A small photometer cell needs a base that closes its liquid chamber from below and stands on the floor of a cuvette holder, a sprung pocket 12.65 to 13 mm square made for cells 12.5 mm square. Four quartz-glass walls stand on it and cover the full 12.5 mm square, except for a central chamber opening of 6.5 x 2 mm and a 1 mm duct centred 4.75 mm to the right, with a slot joining the two; all must be sealed. The lowest useful light crosses 4.5 mm above the holder's floor, and any light below the chamber must be absorbed. Liquid at 3 bar pushes down with under 5 N, the cell is cleaned with ethanol and bleach and autoclaved at 121 °C, and 1,000 bases are needed a year.

The base has to seal, absorb light and survive the autoclave next to quartz walls. Black quartz glass does all three: it can be fused to the walls without glue and expands as they do.

It is a plain block, 12.5 mm square and 3 mm thick, cut from plate. Its top is flat and polished, because it is both the fusing face and the chamber's floor. At 3 mm that floor lies 1.5 mm below the lowest useful light. Strength does not set the thickness: 5 N over some 140 mm² of seam is 0.04 MPa.

The four upright edges are bevelled by 0.3 mm and the base edges by 0.2 mm. The lower bevel leads the cell into the sprung pocket, and both remove sharp edges that would chip. The top edges stay square between the corners, so that the seam with the walls is closed right to the outside.

CAD program (CadQuery, mm):

```python
"""Foot."""

import cadquery as cq

SIDE = 12.5  # standard cuvette footprint, for a cuvette holder of 12.65 to 13
FOOT_H = 3
CORNER_BEVEL = 0.3
END_BEVEL = 0.2

foot = (
    cq.Workplane("XY")
    .box(SIDE, SIDE, FOOT_H, centered=(True, True, False))
    .edges("|Z")
    .chamfer(CORNER_BEVEL)
    .faces("<Z")
    .edges()
    .chamfer(END_BEVEL)
)

result = foot
```
